Design the fork that joins a carbon arm to its swivelling tool clamp. Datum is the wrist axis, horizontal across the arm; distances run back along the arm. The carbon tube, 35 mm bore, ends 36 mm back. A sleeve round it, 44 mm outside, stops at 32 mm with its mouth opened to 42.8 mm. A 7.8 mm cross pin sits at 53 mm, and a sensor target with a 25.8 mm plug seats at 70 mm. The clamp's tang is 28 mm wide over its bushes, with an end radius of 15 mm. Its pin has press seats of 14.53 and 13.53 mm, 42 mm long under a 17 mm head. Every tightening puts 207 Nm about the vertical through the wrist. We need 150 a year for indoor use.

Repeated bending calls for a strong alloy and soft corners. I use 7075-T6, turned from bar, then milled and anodised.

The 34.8 mm spigot is bonded for 34 mm inside the tube. About 202 Nm bends its root; with a 26 mm bore the section is about 2,850 mm³, so the nominal stress is 71 MPa. A 4 mm root radius limits the local rise, and fatigue there is to be tested. The same bore seats the target.

The slot is 28.2 mm wide, giving the tang 0.2 mm of end play, and ends in a hollow clear of the tang. Each lug is 6.9 mm thick and 30 mm high. Their centres are 35.1 mm apart, so each takes 207/0.0351 = 5.9 kN, about 65 MPa in the smaller bore.

The bores are 14.5 and 13.5 mm. The pin's small end passes freely through the first lug, and both seats press home together. Flat 20 mm recesses seat the pin's ends.

CAD program (build123d, mm):

```python
"""Wrist fork. The origin lies on the wrist axis."""

from build123d import *

WRIST_X = 670
LEAD = 0.5  # lead-in chamfer
BOND = 0.2  # glue gap, on the diameter
END_PLAY = 0.2
BUSH_T = 1
OUTER_D = 38
MIDDLE_D = 32
INNER_D = 25
TUBE_GAP = 1.5  # all round, between a tube and the next
MIDDLE_TIP_X = 586
END_STEP = 1
MOUTH_COLLARS = {  # by the tube that slides in it: outside, the end that it is bonded on, lap, groove as deep as DIN 472
    INNER_D: (MIDDLE_D, MIDDLE_D - 2 * END_STEP, 30, 0.7),
    MIDDLE_D: (41, OUTER_D, 13, 1),
}
SEAT_STEP = 0.5
TARGET_BUFFER_L = 12
SLEEVE_D = 44
SHOULDER_X = 638
TAPER_L = 7
TARGET_T = 2
SPIGOT_X, SPIGOT_BORE = MIDDLE_TIP_X + TARGET_BUFFER_L + TARGET_T, 26
SPIGOT_ROOT = 4  # radius where every tightening bends the spigot; the tube ends short of it, and the sleeve's mouth clears it
WRIST_D, WRIST_THROAT, WRIST_LUG_R, WRIST_TIP = 46, 652, 15, 13.5
HOLLOW_D, HOLLOW_X = 40, 642
HOLLOW_CORNER = 6.5
WRIST_HOLE_D, WRIST_HOLE_BACK, WRIST_HOLE_PITCH = 4, 14, 8
CROSS_PIN_X = 617
CROSS_PIN_D = 8
FAR_LUG_BORE, NEAR_LUG_BORE = 14.5, 13.5
PIN_SEAT = 21
PIN_SINK_D = 20
NECK_W = 26
WRIST_SLOT = NECK_W + 2 * BUSH_T + END_PLAY
UP = (Align.CENTER, Align.CENTER, Align.MIN)
DOWN = (Align.CENTER, Align.CENTER, Align.MAX)


def face_at(point, normal):
    return Plane(origin=point, z_dir=normal).location


def radial(x, turn, r):
    """A place r from the centre line, looking outward."""
    return Pos(x, 0, 0) * Rot(turn, 0, 0) * Pos(0, 0, r)


def bore(d, depth):
    """A hole down from each current location."""
    Cylinder(d / 2, depth, align=DOWN, mode=Mode.SUBTRACT)


def countersink(d):
    Cone(0, d / 2, d / 2, align=DOWN, mode=Mode.SUBTRACT)


def half_section(points, plane=Plane.XZ):
    with BuildSketch(plane) as section:
        with BuildLine():
            Polyline(*points, close=True)
        make_face()
    return section.sketch


def slab(x0, x1, y0, y1, z0, z1, mode=Mode.ADD):
    with Locations((x0, y0, z0)):
        Box(x1 - x0, y1 - y0, z1 - z0, align=Align.MIN, mode=mode)


def mouth_sizes(d):
    """Bore of the tube that slides on one of diameter d, and bore and grooves of that tube's collar."""
    inside = d + 2 * TUBE_GAP
    return inside, inside + 2 * SEAT_STEP, inside + 2 * (SEAT_STEP + MOUTH_COLLARS[d][3])


SPIGOT_D = mouth_sizes(MIDDLE_D)[0] - BOND


def hollow_outline():
    with BuildSketch() as outline:
        Circle(HOLLOW_D / 2)
        Rectangle(WRIST_SLOT, HOLLOW_D, mode=Mode.INTERSECT)
        fillet([v for v in outline.vertices() if abs(abs(v.X) - WRIST_SLOT / 2) < 0.01], HOLLOW_CORNER)
    return outline.sketch


rear, shoulder, throat = SPIGOT_X - WRIST_X, SHOULDER_X - WRIST_X, WRIST_THROAT - WRIST_X
with BuildPart() as fork:
    revolve(half_section([(rear, 0), (rear, SPIGOT_D / 2 - LEAD), (rear + LEAD, SPIGOT_D / 2), (shoulder, SPIGOT_D / 2), (shoulder, SLEEVE_D / 2), (shoulder + TAPER_L, WRIST_D / 2), (WRIST_TIP, WRIST_D / 2), (WRIST_TIP, 0)]), Axis.X)
    fillet(fork.edges().filter_by(GeomType.CIRCLE).filter_by_position(Axis.X, shoulder - LEAD, shoulder + LEAD).sort_by(SortBy.RADIUS)[0], SPIGOT_ROOT)
    with BuildSketch(Plane.XZ):
        with Locations((throat, 0)):
            Rectangle(WRIST_D, 2 * WRIST_D, align=(Align.MIN, Align.CENTER))
        with Locations((throat, 0)):
            SlotCenterToCenter(-2 * throat, 2 * WRIST_LUG_R, mode=Mode.SUBTRACT)
    extrude(amount=WRIST_D, both=True, mode=Mode.SUBTRACT)
    slab(throat, WRIST_D, -WRIST_SLOT / 2, WRIST_SLOT / 2, -WRIST_D, WRIST_D, Mode.SUBTRACT)
    extrude(Plane.YZ.offset(HOLLOW_X - WRIST_X) * hollow_outline(), WRIST_THROAT - HOLLOW_X, mode=Mode.SUBTRACT)
    with Locations(face_at((rear, 0, 0), (-1, 0, 0))):
        bore(SPIGOT_BORE, throat - rear)
        countersink(SPIGOT_BORE + 2 * LEAD)
    with BuildSketch(Plane.XZ):
        Circle(NEAR_LUG_BORE / 2)
        with Locations((CROSS_PIN_X - WRIST_X, 0)):
            Circle(CROSS_PIN_D / 2)
        with Locations((-WRIST_HOLE_BACK, 0)), GridLocations(0, WRIST_HOLE_PITCH, 1, 2):
            Circle(WRIST_HOLE_D / 2)
    extrude(amount=WRIST_D, both=True, mode=Mode.SUBTRACT)
    with Locations(radial(0, 90, PIN_SEAT), radial(0, 270, PIN_SEAT)):
        Cylinder(PIN_SINK_D / 2, WRIST_D, align=UP, mode=Mode.SUBTRACT)
    with Locations(radial(0, 270, PIN_SEAT)):
        bore(FAR_LUG_BORE, PIN_SEAT)
        countersink(FAR_LUG_BORE + 2 * LEAD)
    with Locations(radial(0, 270, -WRIST_SLOT / 2)):
        countersink(NEAR_LUG_BORE + LEAD)

result = fork.part
```
